- Job: the straight cutting half of thinning scissors, shearing hair on the tips of a comb blade.
- Datum: pivot axis at x = y = 0, inner face z = 0, tip toward -x, edge toward +y.
- Comb when shut: 0.9 mm slots every 2 mm from x = -10 to -64. Tooth tips run from y = -5.3 to -1.5. Slot roots are at y = -1.3 (x = -10), 0.2 (x = -12) and 1.3 (the rest).
- Leave at least 0.8 mm of every slot open at its root.
- Pivot: an M3 x 0.35 screw enters from the inner face. Its thread stops 0.25 mm below that face and its end reaches 2.2 mm deep.
- Plastic handle: 6.2 mm thick, centred on z = 0. It starts at x = 29.2 (y = 1.7 to 9.0); at x = 57 it spans y = 4.9 to 14.0.
- Load: 41 N toward -y at x = -61; 1.64 N·m at the handle's mouth.
- Wet hair, disinfectant. 50,000 a year.

The blade needs a lasting edge that passes every tooth yet spares the hair at the slot roots. It is stamped from 2.5 mm stainless 420, tapped, hardened and ground to 2 mm at the pivot.

An edge straight along y = 0.2 would close the second slot, so it slants back 1.3 degrees from the tip. The first slot's root lies lower still, and a round notch clears it by 0.9 mm. The notch leaves 3.7 mm of steel: 41 N x 51.6 mm / 4.3 mm³ = 490 MPa before the local peak, well under the hardened steel's yield of about 1,400 MPa.

The edge is honed at 60 degrees. Behind a 0.5 mm land the inner face is relieved 0.08 mm, so from 8 mm ahead of the pivot only the land rubs. A countersink clears the screw thread's run-out.

The model shows the blade straight, as it lies when sprung against the comb. Made straight, it would have no spring to press its edge onto the teeth, and hair would fold between the blades. So after grinding it is set to a bow toward the comb: radius 5,000 mm from x = 12 to -30, then 1,400 mm from x = -33 to -62, which puts the free tip 0.8 mm beyond z = 0. Springing it straight takes at most 200,000 MPa x 1 mm / 1,400 mm = 143 MPa, so it keeps its bow. The comb blade is bowed alike.

The tang steps 1 mm into the handle's middle for even plastic on both faces. A notch and a flared end key it against pulling out.

The model, in CadQuery:

```python
"""Plain blade."""

from math import cos, radians, sin, tan
import cadquery as cq

BLADE_T, STRIP_T = 2, 2.5  # the tang keeps the strip's thickness
TIP_X = -65.2
HALF_WIDTH = 6  # at the pivot
FRONT_ANGLE, BACK_ANGLE = 4, 1.7  # the shank's front slopes by the first; the second only places the back's corner at x = 11.6
TAPER_X, TAPER_ANGLE = -16, 0.8  # the outer face falls toward the tip
LAND = 0.6  # thickness that the broad bevel leaves at the edge
# The set: after grinding, the blade is bowed toward the comb (-z), more tightly toward the tip, to spring its edge onto the teeth.
BOW = [(12, -30, 5000), (-33, -62, 1400)]  # from x, to x and radius, when free; drawn sprung straight
GROUND_X = 31  # the inner face is ground to here
CRANK_X, CRANK_ANGLE, CRANK_R = 32, 10, 4  # the tang steps over into the middle of the handle
PLAIN_EDGE_Y, PLAIN_SLANT = 0.2, 1.3  # at the tip; when shut, the edge leaves a window in each slot for the uncut hair
PLAIN_EDGE_ANGLE, PLAIN_HEEL_X = 60, -9.4  # the honed edge ends in a round notch, which also clears the slot next to the pivot
PLAIN_BEVEL_ANGLE, PLAIN_BEVEL_SLANT = 15.5, 3  # the broad bevel narrows from the tip and runs out before the heel
HOLLOW, HOLLOW_LAND, HOLLOW_X = 0.08, 0.5, -8  # the inner face is relieved, so that only a land along the edge rubs
STOP_X = 88.5
THREAD_D = 3
SINK_D = 3.7  # the tapped hole's countersink takes the thread's run-out


def front_y(x):
    return HALF_WIDTH + x * tan(radians(FRONT_ANGLE))


def back_y(x):
    return -HALF_WIDTH - x * tan(radians(BACK_ANGLE))


def edge_y(x):
    return PLAIN_EDGE_Y - (x - TIP_X) * tan(radians(PLAIN_SLANT))


SHANK = [(11.6, back_y(11.6), 2), (18, 1, 22),
         (45, 5.1, 3), (48.5, 6.9, 2.5), (51.5, 5.9, 2), (57, 6.6, 1.5), (56, 12.3, 1.5), (46, 10.1, 20),
         (30, front_y(30), 20)]  # the tang is flared, and notched where the moment is low, to key it into the plastic
PLAIN_OUTLINE = [(TIP_X, -4.4, 2.8), (-54, -5.1, 60), *SHANK, (-2, front_y(-2), 10),
                 (-9.2, -3.6, 2.4), (-11.6, edge_y(-11.6), 0), (TIP_X, PLAIN_EDGE_Y, 0)]  # its front runs under the comb
CRANK_END_X = CRANK_X + BLADE_T / 2 / tan(radians(CRANK_ANGLE))
MIDDLE = [(TIP_X - 1, BLADE_T / 2), (CRANK_X, BLADE_T / 2), (CRANK_END_X, 0), (STOP_X, 0)]  # of the strip, as (x, z)
PLAIN_BEVEL = (cq.Workplane("XY", origin=(TIP_X, PLAIN_EDGE_Y, LAND))
               .transformed(rotate=(0, 0, PLAIN_BEVEL_SLANT))
               .transformed(rotate=(-PLAIN_BEVEL_ANGLE, 0, 0), offset=(-1, 0, 0)))
PLAIN_EDGE = [(x, edge_y(x)) for x in (PLAIN_HEEL_X, TIP_X - 1)]
HOLLOW_FLOOR = (cq.Workplane("XY", origin=(HOLLOW_X, edge_y(HOLLOW_X) - HOLLOW_LAND, HOLLOW))
                .transformed(rotate=(0, 0, -PLAIN_SLANT)))


def rounded(plane, corners):
    """A closed outline through corners (x, y, radius)."""
    outline = cq.Workplane(plane)
    points = [cq.Vector(x, y, 0) for x, y, _ in corners]
    for i, (_, _, radius) in enumerate(corners):
        corner = points[i]
        to_last = (points[i - 1] - corner).normalized()
        to_next = (points(i + 1) if callable(points) else points[(i + 1) % len(points)]) - corner
        to_next = to_next.normalized()
        half = to_last.getAngle(to_next) / 2
        start = corner + to_last * (radius / tan(half))
        outline = outline.lineTo(start.x, start.y) if i else outline.moveTo(start.x, start.y)
        if radius:
            middle = corner + (to_last + to_next).normalized() * (radius / sin(half) - radius)
            end = corner + to_next * (radius / tan(half))
            outline = outline.threePointArc((middle.x, middle.y), (end.x, end.y))
    return outline.close()


def blade(outline, edge, edge_angle):
    """What both blades share: the cranked blank, its ground faces, the taper and the honed edge."""
    shift = STRIP_T / 2 * tan(radians(CRANK_ANGLE / 2))
    outer = [(x + shift, z + STRIP_T / 2, r)
             for (x, z), r in zip(MIDDLE, (0, CRANK_R + STRIP_T, CRANK_R, 0))]
    inner = [(x - shift, z - STRIP_T / 2, r)
             for (x, z), r in zip(MIDDLE, (0, CRANK_R, CRANK_R + STRIP_T, 0))]
    blank = (rounded("XZ", outer + inner[::-1]).extrude(3 * HALF_WIDTH, both=True)
             .intersect(rounded("XY", outline).extrude(STRIP_T, both=True)))

    ground = (cq.Workplane("XY", origin=(GROUND_X + TIP_X, 0, -STRIP_T / 2))
              .box(-2 * TIP_X, 4 * HALF_WIDTH, STRIP_T))
    tip_z = BLADE_T - (TAPER_X - TIP_X + 1) * tan(radians(TAPER_ANGLE))
    taper = (cq.Workplane("XZ")
             .polyline([(TIP_X - 1, tip_z), (TAPER_X, BLADE_T), (STOP_X, BLADE_T),
                        (STOP_X, 2 * BLADE_T), (TIP_X - 1, 2 * BLADE_T)])
             .close().extrude(3 * HALF_WIDTH, both=True))

    slope = cq.Vector(0, -cos(radians(edge_angle)), sin(radians(edge_angle)))
    honed = cq.Wire.makePolygon(
        [cq.Vector(x, y, 0) for x, y in (*edge, (edge[-1][0], 2 * HALF_WIDTH), (edge[0][0], 2 * HALF_WIDTH))],
        close=True)
    honing = cq.Solid.extrudeLinear(honed, [], slope * (2 * BLADE_T))
    return blank.cut(ground).cut(taper).cut(cq.Workplane(obj=honing))


bevel = PLAIN_BEVEL.box(PLAIN_HEEL_X - TIP_X, 4 * HALF_WIDTH, 2 * BLADE_T, centered=(False, True, False))
hollow = HOLLOW_FLOOR.moveTo(TIP_X / 2, -HALF_WIDTH / 2).rect(-TIP_X, HALF_WIDTH).extrude(-BLADE_T)

result = (
    blade(PLAIN_OUTLINE, PLAIN_EDGE, PLAIN_EDGE_ANGLE)
    .cut(bevel)
    .cut(hollow)
    .copyWorkplane(cq.Workplane("YX"))
    .pushPoints([(0, 0)])
    .cskHole(THREAD_D, SINK_D, 90)  # tapped
)
```
